A robot's sprung drive wheel hangs on two parallel arms and a damper, whose 16 mm pins need a firm base on the chassis side, a 3 mm aluminium sheet. Measured from the wheel axle, x rearward and heights above ground, the arm pins stand at x = 66 mm, heights 165 and 223, and the damper's at x = −42, height 225. M6 nuts in the sheet sit at (66, 138), (66, 194) and (−62, 200). A slot for the moving motor cable, x = −8 to 10 and heights 111 to 157, must stay open, and the axle's end moves 7 mm from the sheet. A kerb blow bends each arm pin's seat by 16 N m, the damper's by 10. It works in rain and grit; 200 are needed a year.

The pins stand out on one side only, so their seats must resist tilting. A 16 mm pin gripping 5.2 mm of plate gives an edge pressure of 16,000 × 6 / (16 × 5.2²) = 222 MPa. That suits S355 and rules out seats in the aluminium sheet. The plate is 6 mm thick.

Its outline is an angle: an upright leg joins the two arm pins, and a bar along the top reaches the damper. The corner between them stays empty for axle and cable. A short toe drops ahead of the damper, so that the third screw's head clears the spring.

Laser cutting gives the outline and the 6.6 mm screw holes. The three seats are reamed in one jig, because their spacing sets the geometry of the linkage. Powder coating keeps rust off; the seats are plugged for it, since a film in them would spoil the pins' press fit.

The model, in build123d:

```python
"""Arm plate, lying flat: x as in the brief, heights above ground along y, thickness along z."""

import math
from build123d import *

PITCH = {2: 0.4, 2.5: 0.45, 3: 0.5, 4: 0.7, 5: 0.8, 6: 1, 8: 1.25}  # ISO coarse threads
PASS = {2: 2.4, 2.5: 2.9, 3: 3.4, 4: 4.5, 5: 5.5, 6: 6.6, 8: 9}  # their clearance holes
Z = Vector(0, 0, 1)
CUT = Mode.SUBTRACT


def facing(at, way, across=None):
    """The place at a point, with z along way."""
    return Plane(origin=at, z_dir=way, x_dir=across).location


def outline(points):
    """A face from corners (u, v) or (u, v, radius)."""
    runs = []
    for before, here, after in zip(points[-1:] + points[:-1], points, points[1:] + points[:1]):
        p = Vector(*here[:2])
        if len(here) < 3 or not here[2]:
            runs.append([p])
            continue
        a, b = (Vector(*before[:2]) - p).normalized(), (Vector(*after[:2]) - p).normalized()
        half = math.acos(a.dot(b)) / 2
        leg = here[2] / math.tan(half)
        runs.append([p + a * leg, p + (a + b).normalized() * (here[2] / math.sin(half) - here[2]), p + b * leg])
    edges = []
    for run, following in zip(runs, runs[1:] + runs[:1]):
        if len(run) == 3:
            edges.append(Edge.make_three_point_arc(*run))
        if (run[-1] - following[0]).length > 1e-6:
            edges.append(Edge.make_line(run[-1], following[0]))
    face = Face(Wire(edges))
    return face if face.normal_at().Z > 0 else -face


def turned(profile):
    """A profile (r, z) revolved about z."""
    with BuildPart() as solid:
        with BuildSketch(Plane.XZ):
            add(outline(profile))
        revolve(axis=Axis.Z)
    return solid.part


def hole(at, way, d, depth, tap=0, ream=False, sink=0):
    """A drilled hole; tap is the depth of its thread, sink the diameter of its countersink."""
    return {"at": Vector(at), "way": Vector(way), "d": d, "depth": depth, "tap": tap, "ream": ream, "sink": sink}


def drilled(holes):
    """What the drills and taps take out, points included."""
    solids = []
    for h in holes:
        r = (h["d"] - PITCH[h["d"]]) / 2 if h["tap"] else h["d"] / 2
        mouth = [(h["d"] / 2, -1), (h["d"] / 2, h["tap"]), (r, h["tap"])] if h["tap"] else [(r, -1)]
        if h["sink"]:
            mouth = [(h["sink"] / 2, -1), (h["sink"] / 2, 0), (r, h["sink"] / 2 - r)]
        solids.append(facing(h["at"], h["way"]) * turned([(0, -1), *mouth, (r, h["depth"]), (0, h["depth"] + 0.6 * r)]))
    return solids


PIVOT_X = 66
PIVOT_Z = (165, 223)
ARM_PLATE_SCREWS = [(PIVOT_X, 138), (PIVOT_X, sum(PIVOT_Z) / 2), (-62, 200)]
FRONT_EYES = (-42, 120), (-42, 225)  # x and height of the damper's lower and upper eye
SHAFT_D = 16
ARM_PLATE_T = 6
ARM_PLATE_PINS = [*((PIVOT_X, z) for z in PIVOT_Z), FRONT_EYES[1]]
ARM_PLATE_OUTLINE = [(49, 128, 6), (83, 128, 6), (83, 239, 16), (-50, 239, 14), (-76, 196, 8), (-58, 185, 8), (-42, 209, 10), (49, 209, 14)]
ARM_PLATE_HOLES = [hole((*at, ARM_PLATE_T), -Z, SHAFT_D, ARM_PLATE_T + 1, ream=True) for at in ARM_PLATE_PINS]

with BuildPart() as plate:
    with BuildSketch():
        add(outline(ARM_PLATE_OUTLINE))
        with Locations(*ARM_PLATE_SCREWS):
            Circle(PASS[6] / 2, mode=CUT)
    extrude(amount=ARM_PLATE_T)
    add(drilled(ARM_PLATE_HOLES), mode=CUT)

result = plate.part
```
